A spring balancer swings between two brackets on tapered roller bearings, and each bearing needs a cover that holds its outer ring, sets its end play through a shim and keeps grease in and oil mist out; 3,000 are needed a year. The bracket has a 75 mm bore in a machined face 126 mm across, with four M6 threads 12 mm deep on a 100 mm circle at 45°. The outer ring with its 60 × 75 mm shim ends 2.5 mm below that face, the rollers and cage stay within 57 mm diameter there, and the thrust is about 5 kN. Grease goes in through an M12 × 1.5 plug with 9 mm of thread. Liquid gasket seals the plug, and the cover's flange on the bracket.

Everything here is round and pushes along one axis, so the cover is turned from C45, then drilled and painted.

A spigot of 74.98 mm centres it in the 75 mm bore and reaches 2.5 mm in, down to the shim. Its bore is 64 mm: the remaining ring presses on the shim under the outer ring, and stands 3.5 mm clear of the rollers. The flange is 124 mm across, just inside the machined face, and 10 mm thick. Counterbores 6 mm deep sink the M6 heads and leave 4 mm beneath them; 5 kN over four screws is only 1.25 kN each.

The middle is raised by 4 mm over a diameter of 78 mm. With the recess behind it, that leaves 12 mm of metal for the plug's 9 mm thread. The plug sits 19 mm off centre.

The part in CadQuery (millimetres):

```python
"""Trunnion cover. z = 0 is the spigot's end, on the shim, and +z points outward; the bracket's machined face is at z = 2.5."""

import cadquery as cq

SLIP = 0.02
EDGE = 0.5  # lead-in of turned edges
CLEAR = 6.6
COUNTERBORE = 11
PLUG = 12

BEARING_OUTSIDE, BEARING_WIDTH = 75, 20
BARREL_BOSS = 165
BRACKET_OUT = 200
TRUNNION_COLLAR = 11.5
SHIM = 1
COVER_SPIGOT = BRACKET_OUT - BARREL_BOSS - TRUNNION_COLLAR - BEARING_WIDTH - SHIM
COVER_PLUG = (6, -18)

flange = (
    cq.Workplane("XY", origin=(0, 0, COVER_SPIGOT))
    .circle(124 / 2)
    .extrude(10)
    .faces("<Z or >Z")
    .edges()
    .chamfer(EDGE)
)
boss = (
    cq.Workplane("XY", origin=(0, 0, COVER_SPIGOT + 10))
    .circle(78 / 2)
    .extrude(4)
    .faces(">Z")
    .edges()
    .chamfer(EDGE)
)
spigot = cq.Workplane("XY").circle((BEARING_OUTSIDE - SLIP) / 2).extrude(COVER_SPIGOT)
bore = cq.Workplane("XY").circle(64 / 2).extrude(COVER_SPIGOT + 2)

cover = flange.union(boss).union(spigot).cut(bore)
cover = cover.faces("<Z").edges().chamfer(EDGE)

result = (
    cover
    .copyWorkplane(cq.Workplane("XY", origin=(0, 0, COVER_SPIGOT + 10)))
    .polarArray(50, 45, 360, 4)
    .cboreHole(CLEAR, COUNTERBORE, 6)
    .copyWorkplane(cq.Workplane("XY", origin=(0, 0, COVER_SPIGOT + 14)))
    .pushPoints([COVER_PLUG])
    .hole(PLUG)
)
```
